A four-wheel robot needs a floor and side walls, 25 a year, for rain and mud; a side-slipping wheel loads its mounting with up to 21 N m. From the middle of the underside (x across, y along, z up) the wall faces lie at x ±136. Wheel drives centre on y ±129, z 31, each with a 25 mm pilot, M4 on a 36 mm square, a 3 mm dowel 12.5 up and 12.5 toward +y (−y on the −x wall), and a braced plate inside; the lid lies at z 177.5, with M4 at z 170, y 0 and ±125; end shells meet at y ±166 up to z 105, sloping to ±138 at z 133, with M3 at x ±41 and ±73, y ±161; boards take M3 at z 142, y ±15 and ±70, and z 68, y 0 and ±70; battery and tray take M4 at (±82, ±13) and (±80, ±92).

Floor and walls can be one piece, so I fold a single U from 2 mm 5052, laser-cut, with two bends of 2 mm inside radius. That leaves no seam between floor and walls. 2 mm is enough because each wheel drive clamps the wall against a braced plate, so the wall doesn't take the tilting moment alone.

The wall must not fight the parts that centre the drive: its pilot hole is 25.4 mm, the dowel hole 3.2 and the screw holes 4.5. The end shells' M3 screws get 4 mm holes, since a long shell won't hold its pitch closely. Boards, lid, battery and tray fasten to pressed-in standoffs, nuts and studs, so their holes are 4.2, 5.4 and 4 mm. The ends of the walls are cut to the shells' sloping line in the flat. Water that gets in leaves by four 3 mm drains at x ±115, y ±85.

CAD program (build123d, mm):

```python
"""Hull. One U of sheet: floor and both side walls. Here z = 0 is the ground, 65 mm below the hull's underside."""

import math
from build123d import *

WHEELBASE = 258
WHEEL_D = 192
AXLE_Y, AXLE_Z = WHEELBASE / 2, WHEEL_D / 2
CORNERS = {"front right": (1, -1), "front left": (-1, -1), "rear right": (1, 1), "rear left": (-1, 1)}
SIDES = (1, -1)
CLEAR = {2.2: 2.5, 3: 3.4, 4: 4.5}
LOOSE = {2.5: 3.1, 3: 4, 4: 5}  # where bent sheet or a long sintered shell sets the pitch
CLINCH_HOLE = {3: 4.2, 4: 5.4}
STANDOFF_HOLE = 4.2
HULL_HALF, HULL_T, BELLY, HULL_TOP = 136, 2, 65, 242.5
WALL_X, FLOOR = HULL_HALF - HULL_T, BELLY + HULL_T
SEAM = ((166, BELLY), (166, 170), (138, 198), (138, HULL_TOP))  # y, z where nose and tail meet the hull
HULL_END = SEAM[0][0]
DRAINS, DRAIN_D = [(i * 115, j * 85) for i in SIDES for j in SIDES], 3
BELLY_SCREW_X, BELLY_SCREW_Y = (-73, -41, 41, 73), 161
LID_HALF = 139
LID_SCREW_Y, LID_SCREW_Z = (-125, 0, 125), 235
PILOT_D = 25
HUB_BOLTS = [(i * 18, j * 18) for i in SIDES for j in SIDES]
DOWEL_AT = (12.5, 12.5)
DOWEL_D = 3
BATTERY_STUDS = [(i * 82, j * 13) for i in SIDES for j in SIDES]
PILLARS = [(i * 80, j * 92) for i in SIDES for j in SIDES]
DRIVER_STANDOFF = 6
DRIVER_Z = 170
DRIVER_HOLES = [(i * 70, j * 37) for i in SIDES for j in SIDES] + [(15, 37), (-15, 37), (0, -37)]
UP, DOWN = (Align.CENTER, Align.CENTER, Align.MIN), (Align.CENTER, Align.CENTER, Align.MAX)
CUT = Mode.SUBTRACT


def spot(origin, z=(0, 0, 1), x=None):
    """A place whose z axis points the given way."""
    return Location(Plane(origin, x_dir=x or ((0, 1, 0) if z[0] else (1, 0, 0)), z_dir=z))


def outline(plane, *points, corners=0):
    """A polygon on a plane, its corners rounded if asked."""
    with BuildSketch(plane) as sketch:
        Polygon(*points, align=None)
        if corners:
            fillet(sketch.vertices(), corners)
    return sketch.sketch


def rod(d, z0, z1, at=((0, 0),), mode=Mode.ADD):
    """Upright cylinders from z0 to z1 at each (x, y)."""
    with Locations(*[(x, y, z0) for x, y in at]):
        Cylinder(d / 2, z1 - z0, align=UP, mode=mode)


def bore(places, d, depth, mode=CUT):
    """Holes (or bosses) that run down the z axis of each place."""
    with Locations(*places):
        Cylinder(d / 2, depth, align=DOWN, mode=mode)


def channel(plane, t, half, z0, z1):
    """The section of a U of thickness t: its back lies at z0, its legs end at z1."""
    way = math.copysign(1, z1 - z0)
    with BuildSketch(plane) as sketch:
        for inset, mode in ((0, Mode.ADD), (t, CUT)):
            with Locations((0, z0 + way * (inset + 200))):
                RectangleRounded(2 * (half - inset), 400, 2 * t - inset, mode=mode)
        with Locations((0, (z0 + z1) / 2)):
            Rectangle(4 * half, abs(z1 - z0), mode=Mode.INTERSECT)
    return sketch.sketch


ENDS = (Location(), Rot(0, 0, 180))  # nose and tail
HUBS = [spot((sx * HULL_HALF, sy * AXLE_Y, AXLE_Z), (sx, 0, 0), (0, sx, 0)) for sx, sy in CORNERS.values()]
LID_SCREWS = [spot((s * LID_HALF, y, LID_SCREW_Z), (s, 0, 0)) for s in SIDES for y in LID_SCREW_Y]
BELLY_SCREWS = [spot((x, -BELLY_SCREW_Y, BELLY), (0, 0, -1)) for x in BELLY_SCREW_X]
DRIVERS = [spot((s * (HULL_HALF - DRIVER_STANDOFF), 0, DRIVER_Z), (-s, 0, 0), (0, -s, 0)) for s in SIDES]
DRIVER_STANDOFFS = [board * Pos(x, y, -DRIVER_STANDOFF) for board in DRIVERS for x, y in DRIVER_HOLES]

with BuildPart() as hull:
    extrude(channel(Plane.XZ, HULL_T, HULL_HALF, BELLY, HULL_TOP), HULL_END, both=True)
    side = outline(Plane.YZ, *SEAM, *[(-y, z) for y, z in reversed(SEAM)])
    extrude(side, LID_HALF, both=True, mode=Mode.INTERSECT)
    bore(HUBS, PILOT_D + 0.4, HULL_T)
    bore([hub * Pos(p) for hub in HUBS for p in HUB_BOLTS], CLEAR[4], HULL_T)
    bore([hub * Pos(DOWEL_AT) for hub in HUBS], DOWEL_D + 0.2, HULL_T)
    bore(LID_SCREWS, CLINCH_HOLE[4], LID_HALF - WALL_X)
    bore([end * p for end in ENDS for p in BELLY_SCREWS], LOOSE[3], HULL_T)
    bore([p * Pos(Z=HULL_T) for p in DRIVER_STANDOFFS], STANDOFF_HOLE, HULL_T)
    rod(4, BELLY, FLOOR, BATTERY_STUDS + PILLARS, CUT)
    rod(DRAIN_D, BELLY, FLOOR, DRAINS, CUT)

result = hull.part
```
